Please design the hollow gear at the centre of a robot arm's first axis. It takes the drive from a large wheel and passes it to three crank gears of a reducer. Heights run up from the underside of its lower bearing.

- Two bearings, 50 × 65 × 7, at 0 to 7 and 41 to 48. Their inner rings are fixed on the gear.
- Three crank gears, module 1.25, 37 teeth, unshifted, from 9 to 17, on centres of 61.25 mm.
- The wheel, bore 53 H6, sits from 28 to 40. It comes on from above, before the upper bearing, with six M4 screws on a 64 circle that reach 6.5 mm below it.
- A fixed cable tube of 40 mm passes through the middle.

Torque is 14 N m lasting and 41 at peak, at 1,030 rpm, in grease. We need 800 a year.

The centres settle the teeth: 2 × 61.25 / 1.25 = 98, less 37, leaves 61. At peak they carry 41 / 0.038 = 1.08 kN, or 360 N per crank gear. I make them 9 mm wide, so they cover the crank gears by 0.5 mm on each side.

The body is turned from 16MnCr5, hobbed and case-hardened; journals and pilot are then ground. The 42 mm bore clears the tube by 1 mm all round and leaves a 4 mm wall under the journals. These are 50.01 for a light press.

A pressed-on wheel would squeeze this thin sleeve and change its journals. So the wheel slides on a 52.98 pilot and is screwed to a 72 mm shoulder with six M4 threads, 8 deep. The upper journal is smaller than the pilot, so the wheel passes it. The shoulder lies below the teeth's root of 73.1 mm, so the hob runs out freely.

The model, in CadQuery:

```python
"""Centre gear."""

import math
import cadquery as cq


def polar(radius, angle):
    return (radius * math.cos(math.radians(angle)), radius * math.sin(math.radians(angle)))


PITCH = 0.7  # M4
LEAD_IN = 0.5
JOURNAL_FIT = 0.01
MODULE = 1.25
SUN_TEETH = 61
BACKLASH = 0.02  # each tooth is thinned by this share of its module
CENTRE_BEARING = (50, 65, 7)


def tooth_outline(module, teeth, backlash):
    """Involute teeth of 20 degrees, one of them centred on +x."""
    pitch_r = module * teeth / 2
    base_r, root_r, tip_r = pitch_r * math.cos(math.radians(20)), pitch_r - 1.25 * module, pitch_r + module
    thickness = module * (math.pi / 2 - backlash)

    def involute(r):
        return math.tan(math.acos(base_r / r)) - math.acos(base_r / r)

    def half(r):
        return math.degrees(thickness / (2 * pitch_r) + involute(pitch_r) - involute(r))

    outline = cq.Workplane("XY")
    for k in range(teeth):
        rising, falling = (
            [polar(r, 360 * k / teeth + side * half(r)) for r in (root_r, pitch_r, tip_r)] for side in (-1, 1)
        )
        outline = outline.lineTo(*rising[0]) if k else outline.moveTo(*rising[0])
        outline = (
            outline.threePointArc(rising[1], rising[2])
            .lineTo(*falling[2])
            .threePointArc(falling[1], falling[0])
        )
    return outline.close()


def turned(profile):
    """A solid of revolution about Z, through corners (radius, height)."""
    return cq.Workplane("XZ").polyline(profile).close().revolve(360, (0, 0), (0, 1))


JOURNAL, WHEEL_BORE = CENTRE_BEARING[0] + JOURNAL_FIT, 53
SUN_FACE = (8.5, 17.5)
WHEEL_AT = 28
LENGTH = 48

journal_r, seat_r, bore_r = JOURNAL / 2, (WHEEL_BORE - 0.02) / 2, 42 / 2
body = turned([
    (bore_r + LEAD_IN, 0),
    (journal_r - LEAD_IN, 0),
    (journal_r, LEAD_IN),
    (journal_r, 7),
    (27 - LEAD_IN, 7),
    (27, 7 + LEAD_IN),
    (27, SUN_FACE[0]),
    (36, SUN_FACE[0]),
    (36, WHEEL_AT - LEAD_IN),
    (36 - LEAD_IN, WHEEL_AT),
    (seat_r, WHEEL_AT),
    (seat_r, 41 - LEAD_IN),
    (seat_r - LEAD_IN, 41),
    (journal_r, 41),
    (journal_r, LENGTH - LEAD_IN),
    (journal_r - LEAD_IN, LENGTH),
    (bore_r + LEAD_IN, LENGTH),
    (bore_r, LENGTH - LEAD_IN),
    (bore_r, LEAD_IN),
])

# The blank breaks the tooth tips at 45 degrees and stands clear of them in between
edge_r = MODULE * (SUN_TEETH + 2) / 2 - LEAD_IN
blank = turned([
    (30, SUN_FACE[0]),
    (edge_r, SUN_FACE[0]),
    (edge_r + 1, SUN_FACE[0] + 1),
    (edge_r + 1, SUN_FACE[1] - 1),
    (edge_r, SUN_FACE[1]),
    (30, SUN_FACE[1]),
])
teeth = (
    tooth_outline(MODULE, SUN_TEETH, BACKLASH)
    .extrude(SUN_FACE[1] - SUN_FACE[0])
    .translate((0, 0, SUN_FACE[0]))
    .intersect(blank)
)

# The drill runs three pitches past a blind thread, and leaves its point in the hole
thread_r, depth = 4 / 2, 8
drill_r, drill_end = thread_r - PITCH / 2, -depth - 3 * PITCH
drill = turned([
    (0, 0.5),
    (thread_r, 0.5),
    (thread_r, -depth),
    (drill_r, -depth),
    (drill_r, drill_end),
    (0, drill_end - 0.36 * drill_r),
])
wheel_threads = (
    cq.Workplane("XY", origin=(0, 0, WHEEL_AT))
    .polarArray(64 / 2, 0, 360, 6)
    .eachpoint(lambda loc: drill.val().moved(loc), True)
)

result = body.union(teeth).cut(wheel_threads)
```
